Stiffen the joint between a robot's column and its foot. The column is a square steel tube, 280 mm outside with 8 mm walls. It stands in the middle of a steel disc, 600 mm across and 24 mm thick, and is welded to it all round. The loaded arm bends this joint with 3.8 kN m, and each start and stop of the swing reverses part of it.

Four of your pieces go on each column, 160 a year: two on the rear face and one toward the back of each side, all 110 mm off the column's middle line. Behind the rear face a motor begins 120 mm away. Cleaners' hands and cloths pass over the outer edge.

The 3.8 kN m pulls on one column face and pushes on the other with about 3.8e6 / 272 = 14 kN. A rib on the face carries part of that further out into the disc, so that the weld at the tube's foot isn't alone.

Each rib is 12 mm S235 plate, laser-cut and welded along its two straight edges. It is 80 mm wide at the disc, which leaves 40 mm to the motor behind, and tapers to 25 mm at the top, 445 mm up. The taper lets the force run into the tube gradually instead of ending in a hard step.

The inner corner is cut off by 8 mm, so the rib passes over the weld between tube and disc. The long sloping edge and the 25 mm top edge are chamfered, by 0.5 mm on both sides, because hands touch them. With the slope alone chamfered, the top would stay sharp from the laser, as no weld covers it.

The model, in CadQuery:

```python
"""Gusset, lying flat: x runs out from the column's face, y up from the disc, z through the plate."""

import cadquery as cq

GUSSET_H = 445
GUSSET_FOOT = 80
GUSSET_TOP = 25
GUSSET_T = 12
EDGE_BREAK = 0.5  # on the cut edges of plates that a hand meets

gusset = (
    cq.Workplane("XY")
    .polyline([(8, 0), (GUSSET_FOOT, 0), (GUSSET_TOP, GUSSET_H), (0, GUSSET_H), (0, 8)])
    .close()
    .extrude(GUSSET_T)
    .faces(">X or >Y")
    .edges("not |Z")
    .chamfer(EDGE_BREAK)  # the slope and the top, which no weld covers
)

result = gusset
```
